A gripper finger is only 15 mm wide, too narrow to keep a long shell from twisting. A backing on its face is to hold two rubber pads further apart. Datum: the point on the finger's face opposite the middle of the pads.

- Each pad is 62 mm long and 20 mm wide, with its middle 15 mm to either side of the datum.
- The finger has two M4 threads on its centre line, 17 mm behind and 11 mm ahead of the datum.
- The shell lies across the pads, as little as 2 mm above the backing; nothing may touch it between them.
- Grip force on a 60 mm shell, with the motor at its current limit: 363 N, which may fall on the outer edge of one pad.
- Wet, muddy use; ten a year.

Two 20 mm pads with their middles 30 mm apart need 50 mm of width, and 64 mm of length leaves 1 mm at each pad's end. That is the whole outline, with 3 mm corners.

Between the pads a 10 mm strip stays free for the screws. Countersunk M4 heads, 9 mm wide, fit there and lie flush under the shell.

These heads are 2.5 mm deep, so the plate must be 3 mm thick; 2 mm would not hold them. It is also strong enough: 363 N at the outer edge, 17.5 mm beyond the finger, bends it with 6.4 N m, or 66 MPa.

The plate is laser-cut from 5052-H32 sheet, countersunk in a jig and anodised against the wet. The pads are glued on.

The model, in FreeCAD:

```python
"""Pad plate, about the middle of its thickness: the datum on the finger's face is at z = -1.5, x points ahead and z toward the shell."""

import FreeCAD as App
import Part
from FreeCAD import Vector

THIN = 3
CLEAR = {3: 3.4, 4: 4.5, 5: 5.5, 6: 6.6, 8: 9, 10: 11, 12: 13.5, 14: 15.5}
PAD_PLATE = (64, 50)
PAD_SCREWS = (28, 56)
ROUND_AT = 45


def drill(piece, d, *places):
    """Holes right through the piece along z."""
    return piece.cut([Part.makeCylinder(d / 2, 2000, Vector(x, y, -1000)) for x, y in places])


def countersink(piece, d, z, *places):
    """Seats for ISO 10642 heads in the face at z of the piece."""
    piece = drill(piece, CLEAR[d], *places)
    depth = 0.62 * d
    return piece.cut([Part.makeCone(0.5 * d, 1.12 * d, depth, Vector(x, y, z - depth)) for x, y in places])


def oblong(w, h, thick, radius):
    """A plate about the origin with its upright edges rounded."""
    box = Part.makeBox(w, h, thick, Vector(-w / 2, -h / 2, -thick / 2))
    upright = [e for e in box.Edges if e.BoundBox.ZLength > thick / 2]
    return box.makeFillet(radius, upright)


plate = oblong(*PAD_PLATE, THIN, 3)
plate = countersink(plate, 4, THIN / 2, *[(x - ROUND_AT, 0) for x in PAD_SCREWS])

result = plate.removeSplitter()
Part.show(result)
```
